We need one nut to hold both the hose connections and the bleeders on the oil fittings of a steering cylinder. There are four on each, so 12,000 a year.

Take the end of the fitting's arm as datum. The arm has an M12 × 1 external thread that runs 10 mm back from there. The spigot to be held has a 10.5 mm flange, whose front face stands 1 mm beyond the arm's end when its cone is seated and whose back face is at 3.5 mm. Behind the flange the spigot is 8.3 mm in diameter.

The nut must pull the cone tight with 6 N m. At 75 bar the oil pushes back with 377 N. On the bleeders it is slackened by two turns under pressure, again and again, and must keep a safe hold. It works with an ordinary spanner in a cramped, salty bilge.

Hexagon brass bar, C360, gives the spanner flats for free: 15 mm across. The blank is sawn, turned, tumbled to take off burrs and nickel plated.

The thread reaches 8 mm back over the arm. Two turns of slackening use 2 mm, so 6 mm still holds while the bleeder is open.

At the outer end a 1.5 mm lip bears on the back of the flange. Its 8.5 mm hole passes the 8.3 mm spigot with 0.2 mm to spare. At 6 N m the pull is about 2.5 kN, and the lip shears at 2,500 / (π × 10.5 × 1.5) = 51 MPa, well within brass. Between thread and lip, 1.5 mm of plain 11 mm bore houses the back of the flange.

The inner 3 mm is turned to a round 14.5 mm collar, and the hexagon's corners are chamfered.

CAD program (CadQuery, mm):

```python
"""Union nut. z runs outward along the arm from the fitting's centre; the arm's end, the brief's datum, is at z = 22."""

import math
import cadquery as cq

EDGE = 0.5
UNION_THREAD = 12
UNION_CORE = 11
NUT_AF, NUT_COLLAR_D, NUT_START, NUT_HEX, NUT_END = 15, 14.5, 14, 17, 27
NUT_THREAD_END, NUT_LIP, NUT_HOLE = 24, 25.5, 8.5
NUT_COLLAR = [(NUT_COLLAR_D - EDGE, NUT_START), (NUT_COLLAR_D, NUT_START + EDGE / 2), (NUT_COLLAR_D, NUT_HEX)]


def solid_of(outline):
    """A solid of revolution about z, from its (diameter, z) corners, closed to the axis at both ends."""
    corners = [(0, outline[0][1]), *outline, (0, outline[-1][1])]
    return (
        cq.Workplane("XZ")
        .polyline([(d / 2, z) for d, z in corners])
        .close()
        .revolve(360, (0, 0, 0), (0, 1, 0))
    )


def hexagon(flats, z0, z1, face_d):
    """A hexagon whose corners are turned off at 30 degrees, down to face_d."""
    corners = flats * 1.16
    slope = (corners - face_d) / 2 * math.tan(math.radians(30))
    return (
        cq.Workplane("XY")
        .workplane(offset=z0)
        .polygon(6, flats / math.cos(math.radians(30)))
        .extrude(z1 - z0)
        .intersect(solid_of([(face_d, z0), (corners, z0 + slope), (corners, z1 - slope), (face_d, z1)]))
    )


nut = hexagon(NUT_AF, NUT_HEX, NUT_END, NUT_COLLAR_D).union(solid_of(NUT_COLLAR))
for d, end in ((UNION_THREAD, NUT_THREAD_END), (UNION_CORE, NUT_LIP), (NUT_HOLE, NUT_END)):
    nut = nut.cut(cq.Workplane("XY").circle(d / 2).extrude(end))

result = nut
```
